- Lower shell of a cat toy that drives on the floor; 50,000 a year. It bears a 60 N cat.
- Datum: floor, centre, X along the axle, front at -Y (mm).
- Wheels: 24 x 8 tyres at x ±50, axle at 12; journals 5.5 (inboard) and 4 (outboard).
- Gearmotors: 12 x 10 x 24, fronts at x ±41.5. Clamps close over them at height 12; 2.2 screws at (±50, ±18.5).
- Deck: four 5.6 bosses at (±46, ±29), height 27, 2.6 screws; rim meets it at 34.8, inside a 165.8 band.
- Skids: 9 heads at (0, ∓61), shoulders at 3 and 5.8; barbed prongs, 5.2 x 4.
- Cell: 51.5 x 34 x 6 at (0, -37), on 1 mm tape.
- Main board: underside 11.5; holes at (±30, 16.5) and (±30, 49.5).
- USB-C socket: facing -46°, height 25.5; board underside 22.7, screws at radius 67.7, ±8.5 across. Plug body 12.35 x 6.5.
- 1.2 leads cross the floor.
- No screws visible from the side.

One moulding has to locate two drives, a cell and two boards, so I make it in ABS with a 2.4 mm skin and drafted ribs and bosses inside.

The flat underside, 125 mm across, stands 3 mm off the floor. The screw wells open there, out of sight, and rise to seats that centre the deck's bosses.

Each wheel gets half-round saddles, 5.75 and 4.25 mm, on both sides of its well. They hold the journals from below; the cat's weight presses these up into the clamps, whose screws tie them to the bowl, so the motors in their ribbed cradles don't carry it.

The main board sits on two screw bosses and two pegs. Low ribs fence the cell, and combs with 1 mm slots grip the 1.2 mm leads.

Everything draws vertically except the charging recess, 13.5 x 7.5 mm, which needs one slide. Behind it the wall is 0.9 mm, so the socket's mouth comes close to the plug. The inner flat behind the recess runs down past the socket board's front edge to clear it.

CAD program (build123d, mm):

```python
"""Bowl."""

import math
from build123d import *

HEADING = 16
DRAFT, RIB_DRAFT, PIN_DRAFT = 1, 0.6, 0.5
SHELL, WALL, RIB = 2.4, 2, 1.4  # outer shell, deck and skid sockets, ribs
LEAD_IN = 0.4  # chamfer at pilots, pegs and the rim
ROOT = 0.5  # how far a rib or boss is sunk into its wall
RUNNING_PLAY = 0.25  # of a journal in its moulded bearing
BIG_CLEAR = 3.2
BIG_BOSS = 5.6
SMALL_PILOT = 1.7
SMALL_BOSS = 4.7
BAND_R = 85
BAND_Z = 42.5
PORTS = 6
PORT_H = 12
PORT_PITCH = 360 / PORTS
FRONT_PORT = -90 - HEADING
PORT_ANGLES = [FRONT_PORT + k * PORT_PITCH for k in range(PORTS)]
MOUTH_STEP = 0.3  # the deck's floor lies so far above the lower edge of the band's openings
MOUTH_H = PORT_H - 2 * MOUTH_STEP
CHAMBER_FLOOR = BAND_Z - MOUTH_H / 2
DECK_Z = CHAMBER_FLOOR - WALL
FLOOR_GAP = 3
BOWL_FLAT_R, BOWL_ARCS = 62.5, [(5, 25), (31, 88.5)]
BOWL_FLOOR = FLOOR_GAP + SHELL
WELL_BORE, WELL_WALL, WELL_FLOOR, WELL_SEAT, SEAT_PLAY = 5.8, 1.4, 2, 1, 0.6  # sunk screw wells with a seat for the boss
BOWL_WELLS, BOWL_WELL_Z = [(x, y) for x in (-46, 46) for y in (-29, 29)], 27
BOARD_T = 1.2
MAIN_Y = 33
MAIN_Z = 11.5
MAIN_SCREWS = [(-30, -16.5), (30, 16.5)]
MAIN_PEGS = [(-x, y) for x, y in MAIN_SCREWS]
SOCKET_BOARD_SCREWS = [(-8.5, 11), (8.5, 11)]
BOARD_PEG_D = 2
USB_ANGLE, USB_Z = PORT_ANGLES[1], 25.5
USB_W = 8.94
USB_H = 3.2
USB_PLAY = 0.4
USB_OVERHANG = 1.2  # the mouth stands so far before the socket board's edge
RECESS_R, RECESS_W, RECESS_H, RECESS_CORNER = 80, 13.5, 7.5, 1.5  # takes a USB-C plug's body, 12.35 x 6.5
USB_MOUTH_R, USB_WALL = RECESS_R - 0.1, 1
SOCKET_BOARD_Z = USB_Z - USB_H / 2 - BOARD_T
USB_PAD_W, USB_PAD_FOOT, USB_PAD_TOP = RECESS_W + 2 * RIB, USB_Z - RECESS_H, USB_Z + RECESS_H / 2 + RIB  # behind the recess
USB_LEDGE_Z = SOCKET_BOARD_Z - 0.5  # the pad's flat ends under the socket board's front edge
MOTOR_W, MOTOR_H, GEARBOX_L, CAN_L, TERMINAL_L, TERMINAL_X = 12, 10, 9, 15, 3, 4
MOTOR_L = GEARBOX_L + CAN_L
MOTOR_PLAY = 0.15
TRACK = 100
TYRE_D = 24
AXLE_Z = TYRE_D / 2
JOURNAL_D = 5.5
STUB_D = 4
MOTOR_X = TRACK / 2 - 8.5  # the gearbox's front
ARCH_X0, ARCH_X1, ARCH_R = TRACK / 2 - 5.7, TRACK / 2 + 5.2, 13.2  # inside of the wheel well
CLAMP_SCREWS = [(TRACK / 2, -18.5), (TRACK / 2, 18.5)]
BED_X, NOTCH_H = (MOTOR_X - 21, MOTOR_X - 12, MOTOR_X - 1), 2.8
SKID_R = 61
SKID_D = 9
REAR_SKID_LIFT = 2.8  # the tyres keep their load while the front skid climbs a mat's edge up to this height
PRONG_SPAN = 5.2
PRONG_W = 4
PRONG_L = 6
PRONG_PLAY = 0.1
SNAP_PLAY = 0.2
CELL_L = 51.5
CELL_W = 34
CELL_Y = -37
CELL_PLAY, CELL_RIB_H = 0.6, 5
LANE_X = 11
COMB_Y, COMB_H, COMB_PITCH, COMB_SLOT = 17, 3.8, 2.2, 1


def polar(radius, angle):
    return radius * math.cos(math.radians(angle)), radius * math.sin(math.radians(angle))


def lean(height, draft=DRAFT):
    return abs(height) * math.tan(math.radians(draft))


def turned(points):
    """A solid of revolution about Z from (r, z) corners."""
    with BuildPart() as body:
        with BuildSketch(Plane.XZ):
            with BuildLine():
                Polyline(*points, close=True)
            make_face()
        revolve(axis=Axis.Z)
    return body.part


def post(d, root, tip, draft=RIB_DRAFT, chamfer=0):
    """A drafted round post, or the room of a hole, that is d across at its tip."""
    end = [(d / 2, tip - math.copysign(chamfer, tip - root)), (d / 2 - chamfer, tip)] if chamfer else [(d / 2, tip)]
    return turned([(0, root), (d / 2 + lean(tip - root, draft), root), *end, (0, tip)])


def pilot(d, mouth, end, draft=0.0, chamfer=LEAD_IN):
    """The room of a cored hole with a lead-in at its mouth."""
    r = d / 2 + lean(end - mouth, draft)
    return turned([(0, mouth), (r + chamfer, mouth), (r, mouth + math.copysign(chamfer, end - mouth)), (d / 2, end), (0, end)])


def screw_pilot(d, mouth, end):
    """The room of a drafted pilot hole that is d across where the screw's thread bites."""
    return pilot(d - 2 * lean(abs(end - mouth) - d, PIN_DRAFT), mouth, end, PIN_DRAFT)


def drafted(sketch, root, tip, draft=RIB_DRAFT):
    """The sketch, lying at height root, drawn to height tip with draft."""
    prism = Solid.extrude(sketch.faces()[0], (0, 0, abs(tip - root)))
    solid = prism.draft(prism.faces().sort_by(Axis.Z)[1:-1], Plane.XY, draft)
    return (solid if tip > root else solid.mirror(Plane.XY)).moved(Location((0, 0, root)))


def block(x0, x1, y0, y1, root, tip, draft=RIB_DRAFT, corner=0):
    """A drafted rib or pocket, with its sizes at the root."""
    with BuildSketch() as plan:
        with Locations(((x0 + x1) / 2, (y0 + y1) / 2)):
            RectangleRounded(x1 - x0, y1 - y0, corner) if corner else Rectangle(x1 - x0, y1 - y0)
    return drafted(plan.sketch, root, tip, draft)


def centred(length, width, root, tip, draft=RIB_DRAFT, corner=0):
    return block(-length / 2, length / 2, -width / 2, width / 2, root, tip, draft, corner)


def axle(d, x0, x1):
    """A cylinder on the wheel axis."""
    return Solid.make_cylinder(d / 2, x1 - x0, Plane((x0, 0, AXLE_Z), z_dir=(1, 0, 0)))


def level_edges(builder, z):
    return builder.edges().filter_by(lambda edge: all(abs((edge @ t).Z - z) < 0.01 for t in (0, 0.5, 1)))


def around(radius, angles):
    return Locations(*[Location((*polar(radius, a), 0), (0, 0, a)) for a in angles])


def both_sides():
    return PolarLocations(0, 2)


def bowl_skin(inset=0.0):
    """The bowl as one solid: flat, heel and flank, inset from the outer face."""
    pole, slope = Vector(0, FLOOR_GAP + inset), 0
    with BuildPart() as bun:
        with BuildSketch(Plane.XZ):
            with BuildLine():
                point = Line(pole, pole + Vector(BOWL_FLAT_R, 0)) @ 1
                for radius, end in BOWL_ARCS:
                    point, slope = JernArc(point, polar(1, slope), radius - inset, end - slope) @ 1, end
                Polyline(point, (point.X + lean(DECK_Z - point.Y, 90 - slope), DECK_Z), (0, DECK_Z), pole)
            make_face()
        revolve(axis=Axis.Z)
    return bun.part


def well_room(mouth, seat, grow=0.0):
    """The inside of a screw well that ends under the boss at height seat."""
    return post(WELL_BORE + 2 * grow, mouth, seat - WELL_FLOOR + min(grow, WELL_FLOOR / 2), DRAFT)


def screw_well(root, seat):
    """The outside of such a well, with the seat that centres the boss, and the screw's hole."""
    with BuildPart() as well:
        add(post(WELL_BORE + 2 * WELL_WALL, root, seat + WELL_SEAT, DRAFT))
        add(pilot(BIG_BOSS + SEAT_PLAY, seat + WELL_SEAT, seat, DRAFT), mode=Mode.SUBTRACT)
        add(post(BIG_CLEAR, seat, seat - WELL_FLOOR, 0), mode=Mode.SUBTRACT)
    return well.part


def comb_tooth(root, tip):
    with BuildPart() as tooth:
        add(centred(COMB_PITCH - COMB_SLOT, 3, root, tip))
        chamfer(level_edges(tooth, tip).filter_by(Axis.Y), 0.3)
    return tooth.part


USB_PLANE = Plane((0, 0, USB_Z), x_dir=polar(1, USB_ANGLE + 90), z_dir=polar(1, USB_ANGLE))
SOCKET_BOARD_AT = Rot(0, 0, USB_ANGLE + 90) * Pos(0, USB_OVERHANG - USB_MOUTH_R, SOCKET_BOARD_Z)
MAIN_BOARD_AT = Pos(0, MAIN_Y, MAIN_Z) * Rot(0, 0, 180)
SKID_SEATS = [(-SKID_R, FLOOR_GAP), (SKID_R, FLOOR_GAP + REAR_SKID_LIFT)]


def plan_of(place, points):
    return [tuple((place * Pos(*p)).position)[:2] for p in points]


def socket_pin(end):
    """The room of the plug's recess and the socket's window, out to radius end."""
    with BuildPart() as pin:
        with BuildSketch(USB_PLANE.offset(RECESS_R)):
            RectangleRounded(RECESS_W, RECESS_H, RECESS_CORNER)
        extrude(amount=end - RECESS_R, taper=-DRAFT)
        with BuildSketch(USB_PLANE.offset(RECESS_R)):
            RectangleRounded(USB_W + 2 * USB_PLAY, USB_H + 2 * USB_PLAY, 1.2)
        extrude(amount=-USB_WALL)
    return pin.part


def wheel_well(grow=0.0):
    """The opening under the wheel on +X, from below the bowl to the axle."""
    spread = lean(AXLE_Z, RIB_DRAFT) + grow
    return block(ARCH_X0 - spread, ARCH_X1 + spread, -ARCH_R - spread, ARCH_R + spread, 0, AXLE_Z)


def motor_pocket(level):
    """The room of the wheel motor on +X, from the axle's height to level."""
    half = MOTOR_W / 2 + MOTOR_PLAY
    return block(MOTOR_X - MOTOR_L - MOTOR_PLAY, MOTOR_X + MOTOR_PLAY, -half, half, AXLE_Z, level)


def terminal_notch(level):
    """Half of the window for a wheel motor's terminals and rear bearing."""
    return block(MOTOR_X - MOTOR_L - TERMINAL_L, MOTOR_X - MOTOR_L, -TERMINAL_X - 0.9, TERMINAL_X + 0.9, AXLE_Z, level, 3)


def saddles():
    """The wheel's two bearings, half in the bowl and half in the clamp."""
    return [axle(JOURNAL_D + RUNNING_PLAY, MOTOR_X, TRACK / 2 - 1), axle(STUB_D + RUNNING_PLAY, TRACK / 2 + 1, ARCH_X1 + 3)]


def prong_hole(seat, grow=0.0):
    """The room of a skid's two prongs."""
    play = 2 * (PRONG_PLAY + lean(PRONG_L, RIB_DRAFT) + grow)
    return centred(PRONG_W + play, PRONG_SPAN + play, seat, seat + PRONG_L - SNAP_PLAY)


def skid_recess(seat):
    """The room of a skid's head."""
    return post(SKID_D + 0.4, 0, seat, DRAFT)


root = BOWL_FLOOR - ROOT
half = MOTOR_W / 2 + MOTOR_PLAY + RIB
with BuildPart() as bowl:
    # Wheel wells, motor cradles and the clamps' bosses
    with both_sides():
        add(wheel_well(RIB))
        add(block(MOTOR_X - MOTOR_L - MOTOR_PLAY - RIB, ARCH_X0 - ROOT, -half, half, root, AXLE_Z))
        add(motor_pocket(root), mode=Mode.SUBTRACT)
        add(terminal_notch(AXLE_Z - NOTCH_H), mode=Mode.SUBTRACT)
        for x in BED_X:
            add(block(x - RIB / 2, x + RIB / 2 + (x == BED_X[-1]), -half + ROOT, half - ROOT, root, AXLE_Z - MOTOR_H / 2))
        add(saddles(), mode=Mode.SUBTRACT)
        with Locations(*CLAMP_SCREWS):
            add(post(SMALL_BOSS, root, AXLE_Z))
            add(screw_pilot(SMALL_PILOT, AXLE_Z, root), mode=Mode.SUBTRACT)
    # Bosses and pegs for the main board
    with Locations(*plan_of(MAIN_BOARD_AT, MAIN_SCREWS)):
        add(post(SMALL_BOSS, root, MAIN_Z))
        add(screw_pilot(SMALL_PILOT, MAIN_Z, root), mode=Mode.SUBTRACT)
    with Locations(*plan_of(MAIN_BOARD_AT, MAIN_PEGS)):
        add(post(3.2, root, MAIN_Z))
        add(post(BOARD_PEG_D, MAIN_Z, MAIN_Z + BOARD_T + 0.8, chamfer=LEAD_IN))
    # Wells for the four closing screws
    with Locations(*BOWL_WELLS):
        add(screw_well(root, BOWL_WELL_Z))
    # Sockets for the skids
    for y, seat in SKID_SEATS:
        with Locations((0, y)):
            add(prong_hole(seat, RIB))
            add(post(SKID_D + 2 * WALL, FLOOR_GAP, seat + WALL))
    # Ribs round the cell
    x, y, top = CELL_L / 2 + CELL_PLAY, CELL_W / 2 + CELL_PLAY, BOWL_FLOOR + CELL_RIB_H
    with Locations((0, CELL_Y)):
        with both_sides():
            for x0, x1 in ((-22, -9), (9, 22)):
                add(block(x0, x1, y, y + RIB, root, top))
        add(block(x, x + RIB, -12, 12, root, top))
        for y0, y1 in ((-14, -6), (6, 14)):
            add(block(-x - 1.5 - RIB, -x - 1.5, y0, y1, root, top))
    # Combs: their slots grip the leads and take the pull off the solder joints
    with Locations((-LANE_X, COMB_Y), (LANE_X, COMB_Y)):
        with GridLocations(COMB_PITCH, 0, 4, 1):
            add(comb_tooth(root, BOWL_FLOOR + COMB_H))
    # Posts of the socket board, tied to the flank
    with Locations(*[Location((*p, 0), (0, 0, USB_ANGLE)) for p in plan_of(SOCKET_BOARD_AT, SOCKET_BOARD_SCREWS)]):
        add(post(SMALL_BOSS, root, SOCKET_BOARD_Z))
        add(block(SMALL_BOSS / 2 - ROOT, 14, -RIB / 2, RIB / 2, root, SOCKET_BOARD_Z - 3))
        add(screw_pilot(SMALL_PILOT, SOCKET_BOARD_Z, SOCKET_BOARD_Z - 12), mode=Mode.SUBTRACT)
    # Pad behind the plug's recess
    with around(RECESS_R - USB_WALL, [USB_ANGLE]):
        add(block(0, 5, -USB_PAD_W / 2, USB_PAD_W / 2, USB_PAD_FOOT, USB_PAD_TOP))
    add(bowl_skin(SHELL / 2), mode=Mode.INTERSECT)
    add(bowl_skin().cut(bowl_skin(SHELL)))
    chamfer(bowl.edges().group_by(Axis.Z)[-1].sort_by(SortBy.LENGTH)[-1], LEAD_IN)
    # The pad's flat runs on down into the flank, so the socket board's front edge stands clear
    with around(RECESS_R - USB_WALL, [USB_ANGLE]):
        add(block(-SHELL, lean(USB_PAD_TOP - USB_PAD_FOOT, RIB_DRAFT), -USB_PAD_W / 2, USB_PAD_W / 2, USB_PAD_TOP, USB_LEDGE_Z), mode=Mode.SUBTRACT)
    # Openings
    add(socket_pin(BAND_R), mode=Mode.SUBTRACT)
    with both_sides():
        add(wheel_well(), mode=Mode.SUBTRACT)
    with Locations(*BOWL_WELLS):
        add(well_room(FLOOR_GAP, BOWL_WELL_Z), mode=Mode.SUBTRACT)
    for y, seat in SKID_SEATS:
        with Locations((0, y)):
            add([skid_recess(seat), prong_hole(seat)], mode=Mode.SUBTRACT)

result = bowl.part
```
